- Keeps the rear electronics dry; carries the rear shell and six upright core tubes, 3 kg each when full.
- Datum: x from the middle, y forward from the pivot, z from the deck plate below.
- Deck plate: 24 M4 and four M3 threads, pattern given. Cable grommet, 46 across, at (−70, −100).
- Tube sockets: 63 mm spigots at x ±200, ±302, ±404, y −72, shoulders at z 224.
- Shell skirt: inner face at x ±460 at z 222, leaning in 3°; M4 screws at y −175 and −350, z 242.
- Cross-beam above the lid: M4 at x ±175 and ±420, y −228.
- Lid: M4 at x ±160, y −55 to −360.
- The M4 screws of shell, beam and lid hold in clinch nuts, pressed into 5.4 mm holes.
- Wall openings at z 152 to 187: three lead grommets, a charging socket, two mast sockets.
- Bumps of 3 g, salt spray.
- Ten a year.

One sheet does all this: a tray with two wings. It is 2 mm 5052-H32, which bends well and stands salt air, cut by laser and bent from the outside in.

The tray is 300 wide and 344 long. At z 222 its side walls turn outward into wings, which carry the sockets. Each wing ends in a 34 mm lip that leans 3° with the skirt, so the shell's screws pull face to face. The end walls are separate flaps. The corners stay open for the brake, and are closed later by bonded angles.

Three full tubes put 88 N on a wing, on average 152 mm from the wall. That is 13.4 N m on 333 mm of sheet, or 60 MPa if it were spread evenly. But the wall ends only 30 mm ahead of the sockets' middles. Spread at 45° from each socket to the wall, the load bends the sheet there with 69 N mm per mm, or 104 MPa. A 3 g bump makes it 311 MPa, past the yield of 193.

The cross-beam lies 156 mm behind the sockets, too far to rely on. So four more M4 clinch nuts, at x ±175 and ±420, y −118, hold a second beam. It is asked of the cross-beam's designer: a 12 × 25 mm bar of 6061-T6, 880 long, on edge, on 5 mm spacers that lift it over the lid. It takes the whole bump, 265 N at 127 mm from its inner screws, with 43 MPa.

The sheet is then held at the wall and propped by the outer screws, 270 mm away. In the bump the tubes alone bend it with about 100 MPa at the wall, with the same 45° spread. The outer screws carry 119 N of the load, which acts 46 mm ahead of them. That is 5.5 N m on 77 mm of sheet, or 107 MPa. At its inner screws the beam presses the same 119 N back onto the sheet, 25 mm from the wall. That is 3 N m on 50 mm of sheet, and adds 89 MPa at the wall. Both places stay below yield, but the wall, with about 190 MPa, only just.

From x ±170 outward, clear of the lid, the wing's front edge lies at y −34, 7.5 mm ahead of the side walls. In line with the walls, at y −41.5, the 64 mm socket holes would break through it by 1.5 mm, and each would leave two sharp points of sheet. At −34, 6 mm of sheet lies ahead of the holes, and the sockets stand on a whole rim.

The model, in CadQuery:

```python
"""Rear bay. Here z counts from the ground: the deck plate's top, the brief's zero, is at 418.3."""

import math
import cadquery as cq

CLEAR = {3: 3.4, 4: 4.5, 5: 5.5, 6: 6.6, 8: 9, 10: 11}


def corners(x, y):
    return [(x, y), (-x, y), (-x, -y), (x, -y)]


def both_sides(points):
    """An outline that is symmetric about x = 0, from its right half."""
    return points + [(-x, y) for x, y in reversed(points)]


def bend_edges(body, points, r):
    """Round the edges along y that pass through (x, z), on both sides."""
    def chosen(edge):
        c = edge.Center()
        return any(math.hypot(abs(c.x) - x, c.z - z) < 0.01 for x, z in points)

    return body.edges("|Y").filter(chosen).fillet(r)


BOX_H = 206
BOX_CLEARANCE = 204.3
BOX_CABLE_AT = (-70, -100)
BOX_CABLE_HOLE = 40

SKIRT_Z = 640
SHELL_T = 3
SHELL_DRAFT = 3
FORM_Z = SKIRT_Z - 20  # the height at which SHELL_X is measured, 20 below the skirt's edge
SHELL_X = 464
SOCKET_X = (200, 302, 404)
REAR_SOCKETS = [(s * x, -72) for s in (1, -1) for x in SOCKET_X]
SKIRT_SCREW_Z = 660
REAR_SKIRT_SCREWS = (-175, -350)
SOCKET_HOLE = 64

BOX_TOP, DECK_PLATE_T = BOX_CLEARANCE + BOX_H, 8
BAY_Z, BAY_T, BAY_R, BAY_HALF, BAY_LIP = BOX_TOP + DECK_PLATE_T, 2, 2.5, 150, 34
FLOOR_Z = BAY_Z + BAY_T
REAR_BAY = (-380, -36)
REAR_LIP = (-366, -155)
WING_Z = SKIRT_Z + BAY_T
WING_FRONT = (170, -34)  # from this x outward the rear wings reach forward to this y, past the socket holes
RUN_Z = 570
BAY_LID_HALF = 166
BAY_LID_SCREWS = [(s * (BAY_LID_HALF - 6), y) for s in (1, -1) for y in (-55, -155, -260, -360)]
BAY_GROMMET_HOLE, TOWER_GROMMET_HOLE = 30, 36
CORNER_GROMMET = (-335, RUN_Z)
TOWER_GROMMET = (85, RUN_Z)
MAST_SOCKET_HOLE = 16
MAST_SOCKETS = [(y, 605) for y in (-250, -280)]
BEAM_Y = (-118, -228)  # the beam at -118 carries the rear sockets' load
BEAM_SCREW_X = (-420, -175, 175, 420)
CHARGING_HOLE, CHARGING_AT = 30, (-130, 590)
UNITS = {  # width, length, height; places in the rear bay
    "Servo controller": ((28, 130, 80), [(x, -305) for x in (-123, -90, -57, -24, 9)] + [(-8, -170)]),
    "Fuse block": ((40, 110, 36), [(51, -305)]),
    "Drive shunt": ((36, 100, 50), [(-123, -97)]),
    "Inertial unit": ((36, 60, 22), [(-8, -72)]),
    "Computer": ((120, 180, 62), [(80, -140)]),
    "Main contactor": ((60, 100, 70), [(105, -305)]),
}
STOP_BOARD = (100, 70)
STOP_BOARD_AT = (-90, -188)
STOP_BOARD_HOLES = corners(STOP_BOARD[0] / 2 - 5, STOP_BOARD[1] / 2 - 5)


def moved(points, at):
    return [(x + at[0], y + at[1]) for x, y in points]


def unit_holes(size):
    w, length, _ = size
    return corners(w / 2 - 15, length / 2 - 6) if w > 100 else [(0, s * (length / 2 - 6)) for s in (1, -1)]


def bay(y0, y1, lip, sockets, screws):
    """A tray with two wings, whose lips carry the shell's skirt."""
    angle = math.radians(SHELL_DRAFT)
    lean, bend = math.tan(angle), BAY_R + BAY_T + 1
    skirt = SHELL_X - SHELL_T * math.hypot(1, lean) - (SKIRT_Z - FORM_Z) * lean
    lip_top = (skirt - BAY_LIP * lean, SKIRT_Z + BAY_LIP)
    lip_inside = skirt - BAY_T * math.hypot(1, lean) - BAY_T * lean

    # the floor, side walls, wings and lips
    section = both_sides([
        (BAY_HALF, BAY_Z), (BAY_HALF, SKIRT_Z), (skirt, SKIRT_Z), lip_top,
        (lip_top[0] - BAY_T * math.cos(angle), lip_top[1] - BAY_T * math.sin(angle)),
        (lip_inside, WING_Z), (BAY_HALF - BAY_T, WING_Z), (BAY_HALF - BAY_T, FLOOR_Z),
    ])
    tray = cq.Workplane("XZ", origin=(0, 500, 0)).polyline(section).close().extrude(1000)
    tray = bend_edges(tray, [(BAY_HALF, SKIRT_Z), (lip_inside, WING_Z), (BAY_HALF - BAY_T, FLOOR_Z)], BAY_R)
    tray = bend_edges(tray, [(BAY_HALF, BAY_Z), (skirt, SKIRT_Z), (BAY_HALF - BAY_T, WING_Z)], BAY_R + BAY_T)

    wing = skirt - 9
    plan = both_sides([
        (wing, y0 + bend), (wing, lip[0]), (SHELL_X, lip[0]), (SHELL_X, lip[1]),
        (wing, lip[1]), (wing, WING_FRONT[1]), WING_FRONT, (WING_FRONT[0], y1 - bend),
    ])
    tray = tray.intersect(cq.Workplane("XY", origin=(0, 0, BAY_Z)).polyline(plan).close().extrude(300))

    # the end walls, bent up from the floor
    width, middle = 2 * (BAY_HALF - bend), (y0 + y1) / 2
    hollow = (
        cq.Workplane("XY", origin=(0, middle, FLOOR_Z))
        .box(width + 20, y1 - y0 - 2 * BAY_T, 300, centered=(True, True, False))
        .edges("|X and <Z").fillet(BAY_R)
    )
    walls = (
        cq.Workplane("XY", origin=(0, middle, BAY_Z))
        .box(width, y1 - y0, WING_Z - BAY_Z, centered=(True, True, False))
        .edges("|X and <Z").fillet(BAY_R + BAY_T)
        .cut(hollow)
    )
    p = tray.union(walls)

    floor = cq.Workplane("XY", origin=(0, 0, FLOOR_Z))
    wings = cq.Workplane("XY", origin=(0, 0, WING_Z))
    right = cq.Workplane("YZ", origin=(BAY_HALF, 0, 0))
    left = cq.Workplane("YZ", origin=(BAY_T - BAY_HALF, 0, 0))
    rear = cq.Workplane("XZ", origin=(0, y0, 0))
    unit_screws = [h for size, places in UNITS.values() for at in places for h in moved(unit_holes(size), at)]
    beam_screws = [(x, y) for y in BEAM_Y for x in BEAM_SCREW_X]

    p = (
        p.copyWorkplane(wings).pushPoints(sockets).hole(SOCKET_HOLE, BAY_T)
        .copyWorkplane(floor).pushPoints([BOX_CABLE_AT]).hole(BOX_CABLE_HOLE + 16, BAY_T)
        .copyWorkplane(floor).pushPoints(unit_screws).hole(CLEAR[4], BAY_T)
        .copyWorkplane(floor).pushPoints(moved(STOP_BOARD_HOLES, STOP_BOARD_AT)).hole(CLEAR[3], BAY_T)
        .copyWorkplane(right).pushPoints([CORNER_GROMMET]).hole(BAY_GROMMET_HOLE, BAY_T)
        .copyWorkplane(left).pushPoints([CORNER_GROMMET]).hole(BAY_GROMMET_HOLE, BAY_T)
        .copyWorkplane(rear).pushPoints([TOWER_GROMMET]).hole(TOWER_GROMMET_HOLE, BAY_T)
        .copyWorkplane(wings).pushPoints(beam_screws + BAY_LID_SCREWS).hole(5.4, BAY_T)
        .copyWorkplane(left).pushPoints([CHARGING_AT]).hole(CHARGING_HOLE + 0.5, BAY_T)
        .copyWorkplane(right).pushPoints(MAST_SOCKETS).hole(MAST_SOCKET_HOLE + 0.5, BAY_T)
    )

    # the skirt's screws, square to the leaning lips
    x = SHELL_X - (SKIRT_SCREW_Z - FORM_Z) * lean
    for s in (1, -1):
        outside = cq.Plane(origin=(s * x, 0, SKIRT_SCREW_Z), xDir=(0, 1, 0), normal=(s * math.cos(angle), 0, math.sin(angle)))
        lip_face = cq.Workplane(outside).workplane(offset=-SHELL_T)
        p = p.copyWorkplane(lip_face).pushPoints([(y, 0) for y in screws]).hole(5.4, BAY_T)
    return p


result = bay(*REAR_BAY, REAR_LIP, REAR_SOCKETS, REAR_SKIRT_SCREWS)
```
